This cap closes the nose of a spindle motor, keeps coolant mist from the front bearing, and takes the heads of the screws that clamp the bearing.

Datum: the floor of the bracket's recess, on the shaft axis, forward positive.

- Recess: 112 mm bore, open 15 mm ahead of the floor. Nothing may stand out of it.
- Three M5 socket screws on a 76 mm circle, at 90°, 210° and 330°. Their heads bear 4 mm ahead of the floor and pull towards it.
- A slinger turns with the shaft: 54 mm across from 0.5 to 2.5 mm, and 40 mm across from 2.5 to 5.5 mm. Ahead of it the shaft is 30 mm across.
- 12,000 rpm, so nothing may touch the shaft or slinger.
- 2,000 a year.

Since nothing may rub at 12,000 rpm, the cap seals by a stepped gap. Its bore has three diameters, 31, 41 and 55 mm, which follow the shaft and slinger with 0.5 mm all round and 0.5 mm at each step. Mist has to turn four corners to get through.

All these faces are round and share one axis, so the cap is turned from C45 bar, then drilled and counterbored.

The disc is 111.8 mm across, which leaves 0.2 mm in the recess, and 6 mm thick. Counterbores 2 mm deep put the screw heads' seats at the required 4 mm. A boss of 61 mm stands 3 mm further forward and holds the whole of the smallest bore, so the first gap is 3 mm long. It clears the 9.5 mm counterbores by 2.75 mm. Boss and screw heads both end 9 mm ahead of the floor, well inside the 15 mm recess.

The model, in FreeCAD:

```python
"""Front cap. Z = 0 is the disc's front face, 6 mm ahead of the recess floor; +Z points back, towards the floor."""

import math
import FreeCAD as App
import Part
from FreeCAD import Vector

CLEAR = {3: 3.4, 4: 4.5, 5: 5.5, 6: 6.6}
LEAD_IN = 0.5
RECESS_D = 112
CAP_T = 6
CAP_BOSS_D = 61
CAP_BOSS_H = 3
CAP_PCD, CAP_SINK_D, CAP_SINK, CAP_PLAY = 76, 9.5, 2, 0.2
CAP_SCREWS = [(CAP_PCD / 2 * math.cos(math.radians(a)), CAP_PCD / 2 * math.sin(math.radians(a))) for a in (90, 210, 330)]
MAZE, MAZE_STEP = 0.5, 3  # gap and step of the labyrinth
SLINGER_HUB_D = 40
SLINGER_D = 54
SHOULDER_D = 30


def turned(points):
    """The half section of a round piece from (diameter, z) or (diameter, z, "c", size) for a chamfer."""
    corners = [Vector(p[0] / 2, 0, p[1]) for p in points]
    outline = []
    for i, p in enumerate(points):
        corner = corners[i]
        if len(p) == 4:
            size = p[3]
            for other in (corners[i - 1], corners[(i + 1) % len(corners)]):
                outline.append(corner + (other - corner).normalize() * size)
        else:
            outline.append(corner)
    return Part.Face(Part.makePolygon(outline + [outline[0]]))


outside = RECESS_D - CAP_PLAY
steps = [SHOULDER_D + 2 * MAZE, SLINGER_HUB_D + 2 * MAZE, SLINGER_D + 2 * MAZE]
section = turned([(steps[0], -CAP_BOSS_H), (CAP_BOSS_D, -CAP_BOSS_H, "c", LEAD_IN), (CAP_BOSS_D, 0), (outside, 0, "c", LEAD_IN), (outside, CAP_T, "c", LEAD_IN), (steps[2], CAP_T),
                  (steps[2], MAZE_STEP), (steps[1], MAZE_STEP), (steps[1], 0), (steps[0], 0)])
cap = section.revolve(Vector(0, 0, 0), Vector(0, 0, 1), 360)
for x, y in CAP_SCREWS:
    cap = cap.cut(Part.makeCylinder(CLEAR[5] / 2, CAP_T + 2, Vector(x, y, -1)))
    cap = cap.cut(Part.makeCylinder(CAP_SINK_D / 2, CAP_SINK + 1, Vector(x, y, -1)))

result = cap
Part.show(result)
```
